Needed: 1,200 a year of the first reduction wheel in a servo, which turns at 5,460 rpm and carries 0.14 N m at stall. An eight-tooth pinion (module 0.3, 25 degrees, shift +0.45, teeth thinned 0.012 mm) drives it at 5.125:1 from 7.35 mm away, though machining may bring the axes up to 0.05 mm closer; the wheel must grip the end of its own nine-tooth shaft (module 0.3, 25 degrees, shift +0.5, teeth thinned 0.012 mm), whose teeth are topped to 3.06 mm for a length of 1.2 mm. From the wheel's lower face, the floor of its 13 mm round well is 0.2 mm below and the next moving wheel is 1.4 mm above.

The ratio gives 41 teeth, with a -0.45 shift to balance the pinion. The tips are 12.63 mm across and clear the well by 0.18 mm.

The tooth force is 0.14 / 0.00615 = 23 N. On a 1.2 mm face of module 0.3 that is a unit load of 64 MPa, low enough for the tooth roots even in unhardened 303 stainless. The flanks rule 303 out. At the pitch point they are curved to radii of 0.51 and 2.60 mm, together 0.424 mm, and carry 23 / cos 25° / 1.2 = 21 N/mm, so they press on each other with √(21 x 108,000 / (π x 0.424)) = 1,300 MPa. Annealed 303 yields at 240 MPa, and its flanks give way from 1.67 x 240 = 400 MPa.

The wheel must therefore be made of 17-4 PH stainless: turned, broached and hobbed, then aged at 480 °C to a yield of 1,170 MPa, which lets the flanks bear 1,950 MPa. Ageing needs no quench that would warp the wheel, and shrinks it evenly, by about 0.006 mm across the tips.

If the axes close by 0.05 mm, they use up 2 x 0.05 x tan 25° = 0.047 mm of backlash. The wheel's teeth are therefore thinned by 0.04 mm, which makes 0.052 mm with the pinion's share.

The hole follows the shaft's nine teeth. It presses 0.012 mm on their tips, which centre the wheel, and leaves 0.012 mm at the flanks, which drive it.

The model, in FreeCAD:

```python
"""First wheel."""

import math
import FreeCAD as App
import Part
from FreeCAD import Vector

STAGE_1 = (0.3, 8, 41, 0.45, -0.45)  # 0.3 is the finest hob
STAGE_2 = (0.3, 9, 50, 0.5, -0.66)  # shifted further, to the centres of stage 3
STAGE_3 = (0.4, 9, 35, 0.5, -0.5)
PRESSURE_ANGLE, BACKLASH = 25, 0.012  # each tooth is so much thinner
FIRST_WHEEL_BACKLASH = 0.04  # more, as the motor's bore and the first gear's seat are cut from opposite sides of the case
HARD_WHEEL_BACKLASH = 0.03  # more on the second and third wheels too, which are hardened unground and then pressed on their pinions
STUB_ADDENDUM = 0.1
FILLET_H, FILLET_W = 0.45, 0.3  # of the teeth's roots, in modules
RUN_PLAY = 0.05
STUB_PRESS, STUB_FLANK_PLAY = 0.012, 0.012  # a major-diameter spline fit: the ground tips centre the wheel, the flanks drive it
WHEEL_1_T = 1.2


def polar(r, angle):
    return Vector(r * math.cos(math.radians(angle)), r * math.sin(math.radians(angle)), 0)


def arc(*points):
    return Part.Arc(*points).toShape()


def spline(points):
    curve = Part.BSplineCurve()
    curve.interpolate(points)
    return curve.toShape()


def tip_d(module, teeth, shift, addendum=1):
    return module * (teeth + 2 * shift + 2 * addendum)


def root_d(module, teeth, shift):
    return module * (teeth + 2 * shift - 2.5)


def flank(module, teeth, shift, outside, thinning):
    """One involute flank from the root's fillet to the tip, as (radius, degrees from the tooth's middle)."""
    a = math.radians(PRESSURE_ANGLE)
    base, start = module * teeth * math.cos(a) / 2, root_d(module, teeth, shift) / 2 + FILLET_H * module
    half = (math.pi / 2 + 2 * shift * math.tan(a) - thinning / module) / teeth + math.tan(a) - a
    rolls = [(r, math.sqrt(max((r / base) ** 2 - 1, 0))) for r in (start + (outside / 2 - start) * k / 4 for k in range(5))]
    return [(r, math.degrees(half - t + math.atan(t))) for r, t in rolls]


def toothed(module, teeth, shift, outside, thinning):
    """The outline of a gear, with a tooth on +X."""
    side, pitch, root = flank(module, teeth, shift, outside, thinning), 360 / teeth, root_d(module, teeth, shift) / 2
    (start, waist), (tip, land) = side[0], side[-1]
    spread = math.degrees(FILLET_W * module / root)
    foot = [(root, waist + spread), (root + 0.3 * FILLET_H * module, waist + 0.35 * spread), (start, waist)]
    edges = []
    for at in (k * pitch for k in range(teeth)):
        edges += [
            arc(*[polar(r, at - w) for r, w in foot]),
            spline([polar(r, at - w) for r, w in side]),
            arc(polar(tip, at - land), polar(tip, at), polar(tip, at + land)),
            spline([polar(r, at + w) for r, w in side]),
            arc(*[polar(r, at + w) for r, w in foot]),
            Part.LineSegment(polar(root, at + waist + spread), polar(root, at + pitch - waist - spread)).toShape(),
        ]
    return Part.Face(Part.Wire(edges))


def stub_d(stage):
    return tip_d(stage[0], stage[1], stage[3], STUB_ADDENDUM)


def wheel_d(stage):
    return tip_d(stage[0], stage[2], stage[4])


def wheel_thinning(stage):
    return {STAGE_1: FIRST_WHEEL_BACKLASH, STAGE_2: HARD_WHEEL_BACKLASH, STAGE_3: HARD_WHEEL_BACKLASH}.get(stage, BACKLASH)


def wheel_teeth(stage):
    return toothed(stage[0], stage[2], stage[4], wheel_d(stage), wheel_thinning(stage))


def stub_hole(stage):
    """The hole in a wheel that grips the stub of that stage's pinion: it follows the tips and flanks, and clears the roots."""
    module, teeth, _, shift, _ = stage
    side, pitch = flank(module, teeth, shift, stub_d(stage) - STUB_PRESS, BACKLASH - STUB_FLANK_PLAY), 360 / teeth
    (start, waist), (tip, land), ridge = side[0], side[-1], root_d(module, teeth, shift) / 2 + RUN_PLAY
    edges = []
    for at in (k * pitch for k in range(teeth)):
        edges += [
            spline([polar(r, at - w) for r, w in side]),
            arc(polar(tip, at - land), polar(tip, at), polar(tip, at + land)),
            spline([polar(r, at + w) for r, w in side]),
            arc(polar(start, at + waist), polar(ridge, at + pitch / 2), polar(start, at + pitch - waist)),
        ]
    return Part.Face(Part.Wire(edges))


stage = STAGE_1
thickness = WHEEL_1_T
pinion_stage = STAGE_2

wheel = wheel_teeth(stage).extrude(Vector(0, 0, thickness))
hole = stub_hole(pinion_stage).extrude(Vector(0, 0, thickness))

result = wheel.cut(hole)
Part.show(result)
```
